- Passes torque from a gear motor to a mop roller that the owner pushes on and pulls off by hand.
- Datum: motor face. Shaft: 6 mm with a flat 2.5 mm from its centre, ending at 16 mm.
- A fixed bearing nose ends at 10 mm. The roller's inner wall stands at 16.4 mm.
- In the roller, three pairs of ABS ribs, 120° apart, leave slots 3.2 mm wide from 6.5 mm radius outward. Each rib is 1.8 mm thick, stands on the inner wall and joins the hub.
- The roller's hub, 24.3 mm across inside, and 23.9 mm within the six small ridges that grip the bearing, must pass over the part.
- 0.3 N m, peak 1 N m. Wet, with floor cleaner.
- 150,000 a year.

It is a small, flat shape with a D-shaped bore, needed in steel that doesn't rust. Pressing stainless powder round a D-shaped rod makes the bore and lobes in one stroke, with no cutting.

Three lobes, 3 mm wide, run in the 3.2 mm slots: 0.1 mm each side lets a hand push the roller on. They reach 11.5 mm radius, which clears the hub by about 0.65 mm, and its ridges by 0.46 mm while the roller is turned to find the slots, and overlaps the ribs by 5 mm; the tips are round, so 3.5 mm of that is flat. At 1 N m each lobe pushes 1 / (3 x 0.00825) = 40 N on 3.5 x 5.6 mm of plastic, or 2 MPa, which doesn't crush it. Bending loads the ribs more. The push lies 3.2 mm from the inner wall, where a rib is 5.7 mm long and 1.8 mm thick: 40 x 3.2 / (5.7 x 1.8² / 6) = 42 MPa if the wall held it alone, about where ABS yields. The hub holds the rib's outer end and takes roughly a third, which leaves some 28 MPa, so the ABS ribs bear the peak, but without much to spare.

The dog lies from 10.4 to 16 mm, 0.4 mm clear at both ends. The hub round the shaft is 10.5 mm across, and 1 mm fillets join the lobes to it. The bore is 6.06 mm with its flat at 2.53 mm, a slip fit for adhesive.

CAD program (build123d, mm):

```python
"""Mop dog. Three lobes on the motor's D shaft.."""

import math
from build123d import *

DRAFT = 0.6
POST_NOSE = 10
DOG_END = 16


def rect(x0, x1, y0, y1, r=0):
    with BuildSketch() as sketch:
        with Locations(((x0 + x1) / 2, (y0 + y1) / 2)):
            RectangleRounded(abs(x1 - x0), abs(y1 - y0), r) if r else Rectangle(abs(x1 - x0), abs(y1 - y0))
    return sketch.sketch


def discs(d, *centres):
    with BuildSketch() as sketch:
        with Locations(*(centres or [(0, 0)])):
            Circle(d / 2)
    return sketch.sketch


def bar(a, b, width):
    with BuildSketch() as sketch:
        with Locations(((a[0] + b[0]) / 2, (a[1] + b[1]) / 2)):
            SlotCenterToCenter(math.dist(a, b), width, rotation=math.degrees(math.atan2(b[1] - a[1], b[0] - a[0])))
    return sketch.sketch


def merged(*sketches, less=(), within=None):
    with BuildSketch() as sketch:
        add([face for s in sketches for face in s.faces()])
        if less:
            add(list(less), mode=Mode.SUBTRACT)
        if within:
            add(within, mode=Mode.INTERSECT)
    return sketch.sketch


def polar(r, angle, centre=(0, 0)):
    return centre[0] + r * math.cos(math.radians(angle)), centre[1] + r * math.sin(math.radians(angle))


def pad(sketches, start, end, draft=DRAFT, on=Plane.XY, mode=Mode.ADD):
    """Extrudes from one height to another, narrowing on the way by the draft."""
    way, prisms = Vector(0, 0, math.copysign(1, end - start)), []
    for face in [f for sketch in (sketches if isinstance(sketches, list) else [sketches]) for f in sketch.faces()]:
        prism = extrude(face, amount=abs(end - start), dir=way, mode=Mode.PRIVATE).solid()
        if draft:
            prism = prism.draft([f for f in prism.faces() if abs(f.normal_at().Z) < 0.5], Plane((0, 0, 0), z_dir=way), draft)
        prisms.append(on.offset(start).location * prism)
    return Part(Compound(prisms).wrapped) if mode == Mode.PRIVATE else add(prisms, mode=mode)


def cut(sketches, start, end, draft=DRAFT, on=Plane.XY):
    return pad(sketches, start, end, draft, on, Mode.SUBTRACT)


with BuildPart() as dog:
    pad(merged(discs(10.5), *[bar((0, 0), polar(10, a), 3) for a in (0, 120, 240)]), POST_NOSE + 0.4, DOG_END, 0)
    fillet([edge for edge in dog.edges().filter_by(Axis.Z) if math.hypot(edge.center().X, edge.center().Y) < 6], 1)
    cut(merged(discs(6.06), within=rect(-5, 5, -5, 2.53)), POST_NOSE, DOG_END, 0)

result = dog.part
```
